- Foot for a small drone: one under each of its four arms, so 4,000 a year.
- Datum: the flat underside of the arm. The arm is 15 mm wide at its narrowest, and the foot sits there.
- The lowest hard parts of the drone, its screw heads, hang 4.65 mm below the datum.
- Standing on flat ground, they must clear it by at least 6 mm. In a hard landing they should still not touch.
- Load at rest: about 10 N on each foot.
- Wet grass, gravel and dust. A worn foot should be quick to replace.

A hard landing can squash foam to about half its thickness, and half must still exceed 4.65 mm. At 12 mm thick, half is 6 mm, which leaves 1.35 mm for the bending of the arms. The feet sit far out, and a rear arm bends about 0.4 mm for every 10 N on its foot, so about 34 N on each foot uses that up. Whether the heads touch in a hard landing is therefore to be tested; if they do, the foot must be cut from thicker sheet. Before the foam is loaded, the clearance is 12 - 4.65 = 7.35 mm.

The pad is closed-cell EVA foam, which does not soak up water from wet grass. It is die-cut from 12 mm sheet, so the thickness comes with the stock and each foot takes one stroke. The sheet's adhesive back holds the foot to the arm, and a worn foot is peeled off and a new one stuck on.

The outline is a slot shape, 34 x 14 mm. The 14 mm stays within the 15 mm arm, and the round ends leave no corners to peel. Its area is about 430 mm², so 10 N presses with only 0.023 MPa. The arm bends up to 0.4 mm under that, so the foam may sink 7.35 - 6 - 0.4 = 0.95 mm at most, which is to be tested.

CAD program (FreeCAD, mm):

```python
"""Landing pad. It stands on z = 0, and the underside of the arm is at z = SKID_T."""

import FreeCAD as App
import Part
from FreeCAD import Vector

SKID_T = 12  # landing pads; half of this still exceeds the 4.65 mm that the belly's screw heads hang below the arm
SKID_L = 34
SKID_W = 14

r = SKID_W / 2
x = SKID_L / 2 - r  # centres of the round ends

outline = Part.Wire([
    Part.LineSegment(Vector(-x, -r, 0), Vector(x, -r, 0)).toShape(),
    Part.Arc(Vector(x, -r, 0), Vector(x + r, 0, 0), Vector(x, r, 0)).toShape(),
    Part.LineSegment(Vector(x, r, 0), Vector(-x, r, 0)).toShape(),
    Part.Arc(Vector(-x, r, 0), Vector(-x - r, 0, 0), Vector(-x, -r, 0)).toShape(),
])
pad = Part.Face(outline).extrude(Vector(0, 0, SKID_T))

result = pad
Part.show(result)
```
